- This pin joins a swinging steel blade to the carriage that drives it, and lets a sensor cable through the joint.
- Datum: the pin's axis and the blade's middle plane.
- Blade: 6 mm thick, with a reamed 8.00 mm hole. The pin must turn with it.
- Carriage: 38 mm wide, with a plastic bush on each side of the blade. The bushes have 8.06 mm bores and lie from 3.1 to 9.6 mm off the plane. The pin goes in from one side, through a bush, and may not stand out.
- Cable: flat, 2.5 × 0.3 mm. It arrives by a 3 mm hole inside the blade, square to the axis, and leaves at one end of the pin. The joint swings 66°, and the cable has to bear that.
- Load: 900 N along the rail and 300 N down, shared by the bushes.
- 1,500 a year, in a rail where spills may get in.

The cable needs a way through the axis, so the pin is a tube: 8 mm outside with a 5 mm bore, in which a 2.5 mm cable can twist freely. A 3.5 mm cross hole meets the blade's channel.

Four close diameters settle the fit. The ends are 7.98 mm and slide through the blade's 8.00 mm hole. The middle 6 mm is 8.04 mm, passes the 8.06 mm bush and then bites in the blade. Short tapers lead it in. At 38 mm the pin ends flush with the carriage.

Each bush takes √(900² + 300²) / 2 = 475 N, or 475 / (8 × 6.5) = 9 MPa on the plastic. The weakest section is at the cross hole, in the blade's middle. Bending there is at most 475 × 4.85 / 17 = 135 MPa, below the steel's yield of about 200 MPa.

Stainless 303 resists the spills and turns easily from bar. The cross hole is drilled afterwards. Its edge inside the bore, over which the cable bends, is rounded with a spinning abrasive brush, since tumbling hardly reaches it; tumbling takes off the outer edges that could cut the cable.

The model, in build123d:

```python
"""Blade pin. It turns with the blade; the flat cable comes in by the cross hole, and twists in the bore."""

from build123d import *

CARRIAGE_HALF = 19
BLADE_BUSH, BLADE_PIN_BORE, BLADE_WAY_D = (8, 10, 6.5, 15), 5, 3
BLADE_JOURNAL_D, BLADE_SEAT_D = BLADE_BUSH[0] - 0.02, BLADE_BUSH[0] + 0.04
BLADE_T = 6
DOWN = (Align.CENTER, Align.CENTER, Align.MAX)
CUT = Mode.SUBTRACT


def outline(*corners):
    """A polygon; a third number rounds that corner."""
    points = [c[:2] for c in corners]
    area = sum(a[0] * b[1] - a[1] * b[0] for a, b in zip(points, points[1:] + points[:1]))
    with BuildSketch() as shape:
        Polygon(*(points if area > 0 else points[::-1]), align=None)
        for x, y, radius in (c for c in corners if len(c) > 2 and c[2]):
            fillet(shape.vertices().sort_by_distance((x, y, 0))[0], radius)
    return shape.sketch


def facing(point, normal):
    return Plane(point, z_dir=normal).location


def hole(place, d, depth):
    """A hole that goes down from the place."""
    with Locations(place):
        Cylinder(d / 2, depth, align=DOWN, mode=CUT)


def spun(*corners):
    """Revolves a profile of (radius, z) about Z."""
    return revolve(Plane.XZ * outline(*corners), Axis.Z)


bore, journal, seat, half = BLADE_PIN_BORE / 2, BLADE_JOURNAL_D / 2, BLADE_SEAT_D / 2, BLADE_T / 2
with BuildPart() as pin:
    spun((bore, -CARRIAGE_HALF), (journal - 0.4, -CARRIAGE_HALF), (journal, 0.8 - CARRIAGE_HALF), (journal, -half - 1), (seat, -half), (seat, half), (journal, half + 1), (journal, CARRIAGE_HALF), (bore, CARRIAGE_HALF))
    hole(facing((seat, 0, 0), (1, 0, 0)), BLADE_WAY_D + 0.5, 2 * seat)

result = pin.part
```
